A spring balancer helps a robot's lower arm against gravity. Please design the cylindrical housing that joins its two ends; 600 a year.

At the lower end a bottom with a 10 mm long spigot is welded in, and the springs stand on that spigot's face. They are 189 mm across and 592 mm long at their longest in work. Free, they are 765 mm long, and together they give 37 N/mm. On them lies a piston disc, 18 mm thick, guided by a 192 mm strip. Its rod leaves through the bottom and carries the balancer's lower eye on a cross pin, which is too long to pass the bottom; with the piston against the head, the pin is 105 mm below it. The upper end is closed by a head with a 28 mm long spigot. It must come out for a spring change, and it has six radial M10 threads, evenly spaced, 16 mm below the housing's rim.

The springs pull the two ends apart with up to 17.5 kN. The piston must never strike the head in normal work. The housing hangs outside the arm in foam dust, where people can touch it.

The piston needs a round, smooth bore of about 193 mm, and stock tube of 203 × 5 mm in S355 gives it. That leaves 1 mm for the guide strip and 2 mm a side round the springs.

The length follows from the stack inside: 10 mm spigot, 592 of spring, 18 of piston, 12 of free room and 28 of head, which makes 660 mm.

The springs never come to rest in this length. Off the robot they push the piston against the head, 604 mm long instead of 765, and so with 6 kN; whoever then undoes the six screws can be struck by the head. The lower eye must come off its rod before that. Otherwise its cross pin catches under the bottom once the piston has risen 105 mm, and the springs, then 709 mm long, still push with 2 kN when someone drives the pin out. On the robot the screws hold up to 17.5 kN. A plain housing would warn nobody of this. So a label of 100 × 50 mm, printed polyester under clear film, is glued on the paint below the screws, on the side away from the arm. It says: springs under 6 to 17.5 kN; stand the arm upright, hold the piston down with two M12 jack screws in place of the head's vent plugs, and take the balancer off the robot; turn the jack screws out again, take the lower eye off its rod, and undo the six screws only with the head held in a press that can let it rise 170 mm.

Strength hardly matters in the wall. Across the row of holes 17.5 kN acts on 2,780 mm², or 6 MPa. The screw holes decide more: each takes 2.9 kN on 10 × 5 mm, or 58 MPa of bearing pressure, which the 5 mm wall stands easily.

The tube is sawn and faced, then drilled with six 11 mm holes. Both ends get a 0.5 mm chamfer outside, since hands meet them. The bore's upper edge gets the same 0.5 mm chamfer: left sharp, it could cut hands that reach past it at a spring change, and scrape the guide strip that slides over it.

The model, in CadQuery:

```python
"""Balancer can, the housing. It stands upright: z = 0 is its lower end, and z = 660 the rim from which the screws are measured.

CAN_TOP and CAN_SCREW_Z count from the pivot above the housing.
"""

import cadquery as cq

EDGE_BREAK = 0.5  # chamfer of the cut edges that a hand meets
CLEAR = {3: 3.4, 4: 4.5, 5: 5.5, 6: 6.6, 8: 9, 10: 11, 12: 13.5, 16: 17.5, 20: 22, 24: 30}

CAN_D = 203
CAN_WALL = 5
CAN_TOP = -75
CAN_L = 660
CAN_SCREW_Z, CAN_SCREWS = CAN_TOP - 16, 6

CAN_TURNS = [360 * (k + 0.5) / CAN_SCREWS for k in range(CAN_SCREWS)]


can = cq.Workplane("XY").circle(CAN_D / 2).circle(CAN_D / 2 - CAN_WALL).extrude(CAN_L)
can = can.faces(">Z").edges().chamfer(EDGE_BREAK)
can = can.faces("<Z").edges(cq.selectors.RadiusNthSelector(-1)).chamfer(EDGE_BREAK)

screw_hole = (
    cq.Workplane("YZ", origin=(CAN_D / 2 - 2 * CAN_WALL, 0, CAN_L + CAN_SCREW_Z - CAN_TOP))
    .circle(CLEAR[10] / 2)
    .extrude(3 * CAN_WALL)
)
for turn in CAN_TURNS:
    can = can.cut(screw_hole.rotate((0, 0, 0), (0, 0, 1), turn))  # the warning label, 100 x 50, is glued on below them after painting

result = can
```
